Two places on a bandsaw's 3 mm housing wall need an M8 thread. One boss has to suit both.

1. Inside the right wall, for a lever that clamps the lower band guide. Its stud passes a 9 mm hole in the wall and stands 9 mm into the housing. The stud's axis is 11 mm below the underside of the deck plate.
2. Outside the rear wall, for the lower pivot of the table's gas strut. The pivot is a shoulder screw with a 10 mm shoulder, 10 mm long, and an 11 mm threaded tail. There is no hole in the wall behind it. The strut's eye turns on the shoulder, which must start 12 mm off the wall. The strut pushes with up to 400 N across the screw.

The frame is powder-coated, and sawdust is everywhere. Quantity: 1,000 a year.

A 3 mm wall would give M8 little more than two turns, too few for a clamp that is worked daily. This boss is a plain ring turned from S235 bar, which welds readily to the wall. It is tapped right through before welding: the strut's screw needs 11 of the 12 mm, and against the closed wall even a bottoming tap would leave the last 2 mm without full thread. With 5.5 mm of steel round the thread, short welds hardly distort it, and a tap run in afterwards clears it.

The strut sets the length. At 12 mm the boss brings the eye to its plane, and the screw's 11 mm tail ends 1 mm short of the closed wall. The clamp's stud engages for 9 mm, or seven turns.

The deck limits the diameter: 19 mm leaves 1.5 mm beneath it. That is strong enough for the strut. Its force acts 17 mm from the wall, at the middle of the eye, so 400 N x 17 mm = 6.8 N·m. Over the ring's 650 mm³ that is 10 MPa.

The outer edges have 0.5 mm chamfers.

CAD program (OpenSCAD, mm):

```openscad
// Guide boss.

$fn = 96;

bore = 8;
outside = 19;
length = 12;
lead = 0.5;

r = outside / 2;

rotate_extrude()
    polygon([
        [bore / 2, 0],
        [r - lead, 0],
        [r, lead],
        [r, length - lead],
        [r - lead, length],
        [bore / 2, length]
    ]);
```
